In each wing of a small aircraft a servo moves the aileron through a short link. Design that link.

- Servo arm and aileron horn lie in one plane and are parallel. Both are 2 mm thick, with a 2.03 mm hole 14 mm from the axis.
- The holes are 62.3 mm apart.
- The link lies on one side of both levers. On the other side a bought push-on clip for 2 mm rod, 1.6 mm long, keeps each end in.
- Motion: 20° one way and 12° the other, with no noticeable slack.
- Load: the servo stalls at 1.08 N m, so 77 N in push or pull. In flight it is below 10 N.
- It is exposed to damp grass.
- 200 a year, two for each aircraft.

One piece of 2 mm stainless wire with both ends bent the same way is link and pivots at once. In the 2.03 mm holes it has 0.03 mm of play. The aileron follows the servo 1:1 because both levers are 14 mm long.

The bends have a centreline radius of 3 mm. I set the wire 5.2 mm from the levers' far faces: 2 mm of lever, 0.2 mm of straight and then the bend, so no curve enters a hole. Each leg is 8 mm long and comes out 2.8 mm behind the lever, enough for the clip.

In push, the wire buckles near 385 N, against 77 N. The offset costs more: 77 N × 4.2 mm over 0.785 mm³ is about 410 MPa at stall. In push the wire also bows out by 1.3 mm, so it is 77 N × 5.5 mm, or 540 MPa, and with 25 MPa of direct stress about 565 MPa. The wire must therefore be bought hard-drawn, as soft 304 would bend. In flight it stays below 60 MPa.

The part in CadQuery (millimetres):

```python
"""Aileron link."""

import math
import cadquery as cq

skin = 1.15
bond = 0.2
wing_plan = [(0, 406, 678), (1085, 400, 586)]  # y, leading edge, trailing edge
thickness, camber, trailing = 0.12, 0.028, 1.4
aileron_y = 515
aileron_chord = 45
aileron_z = 3.4
door_at = (-54, -15)
aileron_servo_at = -62
servo_size = (30, 10, 31)
wire_d = 2
wire_bend = 3
wire_lift = 5.2
wire_leg = 8


def spot(place, x=0, y=0, z=0):
    return (place * cq.Location((x, y, z))).toTuple()[0]


def blend(rows, at):
    """The sizes at that station, on curves through the rows that never overshoot them."""
    rates = [[(v - u) / (b[0] - a[0]) for u, v in zip(a, b)] for a, b in zip(rows, rows[1:])]
    slopes = [rates[0], *([2 * p * q / (p + q) if p * q > 0 else 0 for p, q in zip(a, b)] for a, b in zip(rates, rates[1:])), rates[-1]]
    k = min(max(sum(r[0] <= at for r in rows) - 1, 0), len(rows) - 2)
    h = rows[k + 1][0] - rows[k][0]
    t = min(max((at - rows[k][0]) / h, 0), 1)
    past = at - rows[k][0] - t * h
    return [(1 + 2 * t) * (1 - t) ** 2 * a + t * (1 - t) ** 2 * h * p + t * t * (3 - 2 * t) * b + t * t * (t - 1) * h * q + past * (p if past < 0 else q)
            for a, b, p, q in zip(rows[k], rows[k + 1], slopes[k], slopes[k + 1])][1:]


def foil_height(s, chord, side):
    half = 5 * thickness * (0.2969 * s ** 0.5 - 0.126 * s - 0.3516 * s ** 2 + 0.2843 * s ** 3 - 0.1036 * s ** 4)  # NACA four-digit
    mean = camber * ((0.8 * s - s * s) / 0.16 if s < 0.4 else (0.2 + 0.8 * s - s * s) / 0.36)
    return chord * (mean + side * half) + side * trailing * s


def wing_inside(x, y, side):
    """Height of the glue line inside a wing skin."""
    front, back = blend(wing_plan, y)
    return foil_height((x - front) / (back - front), back - front, side) - side * (skin + bond)


sweep_back = math.degrees(math.atan2(wing_plan[0][2] - wing_plan[1][2], wing_plan[1][0]))
hinge_x = blend(wing_plan, aileron_y)[1] - aileron_chord
HINGE = cq.Location((hinge_x, aileron_y, aileron_z), (0, 0, sweep_back))  # in the wing: x aft, y outward along the aileron's hinge
frame_ends = [(u, wing_inside(*spot(HINGE, u, door_at[1])[:2], -1) - aileron_z) for u in (door_at[0] - 30, door_at[0] + 30)]
door_tilt = math.degrees(math.atan2(frame_ends[1][1] - frame_ends[0][1], frame_ends[1][0] - frame_ends[0][0]))
DOOR = HINGE * cq.Location((*door_at, (frame_ends[0][1] + frame_ends[1][1]) / 2), (0, -door_tilt, 0))  # the door's inner face
door_servo = (aileron_servo_at - door_at[0], -door_at[1], servo_size[1] / 2)
length = math.dist(spot(DOOR, *door_servo), spot(HINGE))

tip = wire_lift - wire_leg
path = (
    cq.Workplane("XZ")
    .moveTo(0, tip)
    .lineTo(0, wire_lift - wire_bend)
    .tangentArcPoint((wire_bend, wire_bend))
    .lineTo(length - wire_bend, wire_lift)
    .tangentArcPoint((wire_bend, -wire_bend))
    .lineTo(length, tip)
)
wire = cq.Workplane("XY", origin=(0, 0, tip)).circle(wire_d / 2).sweep(path)

result = wire
```
